Two rubber bushes carry a wheel arm's 25 mm square spindle inside a square steel tube with a 37 mm bore. Something must keep the bushes apart on the spindle. Measured inward from the thrust washer at the tube's mouth, the outer bush has the first 48 mm and the inner bush the room from 264 to 312 mm.

The spindle turns with the arm by up to 9.6° from square with the bore, and whatever sits on it turns too and mustn't touch the bore. A 12 mm locking pin comes through the top of the tube at 144 or 177.5 mm, depending on the track gauge, and its tip ends 16.5 mm from the spindle's axis. Apart from the rubber's end thrust there is no load. Water may get in. Two are needed a year.

The room between the bushes is 264 - 48 = 216 mm, and that is the length. A square tube slips over the spindle, turns with it and gives each bush an end face all round. Anodised 6063 tube, 32 x 32 x 3 mm, is sawn to length; its 26 mm bore passes the 25 mm spindle.

The outside is limited by the swing. With 5 mm corners, a 32 mm square turned by 9.6° reaches 17.7 mm from the axis, and the bore's wall is at 18.5 mm. A 34 mm tube would reach 18.8 mm and rub. Extruded tube usually comes with nearly sharp corners, which would reach 18.4 mm and rub too, as the spacer has 0.5 mm of play on each side of the spindle. The four long outer edges are therefore milled to the 5 mm radius.

The locking pin's tip would still meet the turned top face, so that wall has two 20 mm holes, 96 and 129.5 mm from the outer end. The face shifts sideways by 2.7 mm at full swing, which leaves the 12 mm pin free.

CAD program (CadQuery, mm):

```python
"""Short arm spacer. z = 0 is its inner end, and z runs outward to the tube's mouth; y points up to the locking pin."""

import cadquery as cq

GAUGES = (1000, 1067, 1435, 1524, 1676)
GAUGE_STEPS = [(gauge - GAUGES[0]) / 2 for gauge in GAUGES]
ARM_Y = 428
GAUGE_PIN_Y = 282
PIN_D = 12
SPINDLE_END = 114
BUSH_ROOM = 48
BUSHES_AN_END = 1
THRUST_T = 2
MOUTH_Y = ARM_Y - THRUST_T


def spacer_ends(bushes):
    return SPINDLE_END + bushes * BUSH_ROOM, MOUTH_Y - bushes * BUSH_ROOM


def bush_spacer(bushes):
    """Its holes clear the gauge pin's tip"""
    start, end = spacer_ends(bushes)
    w, wall, corner = 32, 3, 5
    length = end - start

    outer = cq.Workplane("XY").rect(w, w).extrude(length).edges("|Z").fillet(corner)
    inner = cq.Workplane("XY").rect(w - 2 * wall, w - 2 * wall).extrude(length).edges("|Z").fillet(corner - wall)
    holes = (
        cq.Workplane("XZ", origin=(0, w / 2, 0))
        .pushPoints([(0, GAUGE_PIN_Y - step - start) for step in GAUGE_STEPS[:2]])
        .circle((PIN_D + 8) / 2)
        .extrude(4)
    )
    return outer.cut(inner).cut(holes)


result = bush_spacer(BUSHES_AN_END)
```
